On a toy bird, the body and wings have their holes in pairs beside the centre line, but the tail belongs on it. We need a piece that carries the tail under the wings, two per toy, 40,000 a year.

Datum: its centre, on the wings' underside; x along the bird. The wings offer 4 mm holes at (0, ±3). Their rivets come from below and need 3 mm of plate with counterbores 5 x 0.7 mm. The heads stay underneath, 4.8 mm across and 0.9 mm proud.

The tail is a strip 6 mm wide and 3 mm thick, with holes at (±6, 0). Its rivets also come from below. Their 4.6 mm barbs catch 2.3 mm above the strip's top face and end at 3 mm. The wings end 3 mm behind the centre, and so close off the space above the front hole only.

Neighbours stand at x ±9. A clutch yields once a pupil pushes the tail sideways with 2 N, 45 mm behind the centre.

Four holes in a cross turn a pair beside the centre line into a pair on it. The outline is a rounded diamond round them, cut to 17.9 mm along the bird so that it clears both neighbours. It is a 3 mm plate, injection-moulded in ABS in a plain two-plate tool.

The wing rivets' heads lie partly above the tail strip. Without a spacer, the strip would rest on them and rock. Two round pads, 1.0 mm high, hold it 0.1 mm clear.

The tail's front barbs cannot rise into the wings, so they must end inside this piece. The rear hole is made the same. Each tail hole is 4 mm for the first 2.3 mm and then opens to 4.7 mm, up to the top face. That leaves 1.7 mm of room for 0.7 mm of barb.

A push of 2 N at 45 mm is 90 N·mm. The tail rivets, 12 mm apart, take 7.5 N each, plus 1 N of the push itself, and the wing rivets, 6 mm apart, take 15 N. Both are light loads for the plate.

The model, in build123d:

```python
"""Tail yoke. Brings a tail to the middle of a body two holes wide.
The origin is in the plate's middle plane, 1.5 mm below the wings' underside; z points up."""

import math
from build123d import *

PITCH = 6
T = 3
HOLE = 4
CBORE, CBORE_DEPTH = 5, 0.7
WEB = T - CBORE_DEPTH  # from a plate's face to the ledge that a rivet's barb catches
HEAD_TOP = 0.9
BARB_D = 4.6
YOKE_PAD = HEAD_TOP + 0.1  # keeps a tail clear of two rivet heads
ON_FLOOR = (Align.CENTER, Align.CENTER, Align.MIN)


def rivet_holes(places, bore=HOLE, cbore=CBORE):
    """Holes counterbored on both faces, through a plate whose middle plane passes through the places."""
    with Locations(*places):
        Cylinder(bore / 2, T, mode=Mode.SUBTRACT)
        with Locations((0, 0, (T - CBORE_DEPTH) / 2), (0, 0, (CBORE_DEPTH - T) / 2)):
            Cylinder(cbore / 2, CBORE_DEPTH, mode=Mode.SUBTRACT)


def post(places, d, z0, z1, taper=0, mode=Mode.ADD):
    """Round bosses or holes from z0 to z1, d across at z0."""
    radius, height = d / 2, abs(z1 - z0)
    with Locations(*[Pos(x, y, z0) * Rot(180 * (z1 < z0), 0, 0) for x, y in places]):
        if taper:
            Cone(radius, radius - height * math.tan(math.radians(taper)), height, align=ON_FLOOR, mode=mode)
        else:
            Cylinder(radius, height, align=ON_FLOOR, mode=mode)


wing_holes, tail_holes = [(0, -PITCH / 2), (0, PITCH / 2)], [(-PITCH, 0), (PITCH, 0)]
under = -T / 2 - YOKE_PAD
with BuildPart() as yoke:
    with BuildSketch():
        Polygon(tail_holes[0], wing_holes[0], tail_holes[1], wing_holes[1], align=None)
        offset(amount=PITCH / 2 + 0.3)
        Rectangle(3 * PITCH - 0.1, 3 * PITCH, mode=Mode.INTERSECT)  # clears the neighbours at x = -9 and 9
    extrude(amount=T / 2, both=True)
    post(tail_holes, PITCH - 0.2, -T / 2, under)
    rivet_holes(wing_holes)
    post(tail_holes, HOLE, under, T / 2, mode=Mode.SUBTRACT)
    post(tail_holes, BARB_D + 0.1, under + WEB, T / 2, mode=Mode.SUBTRACT)

result = yoke.part
```
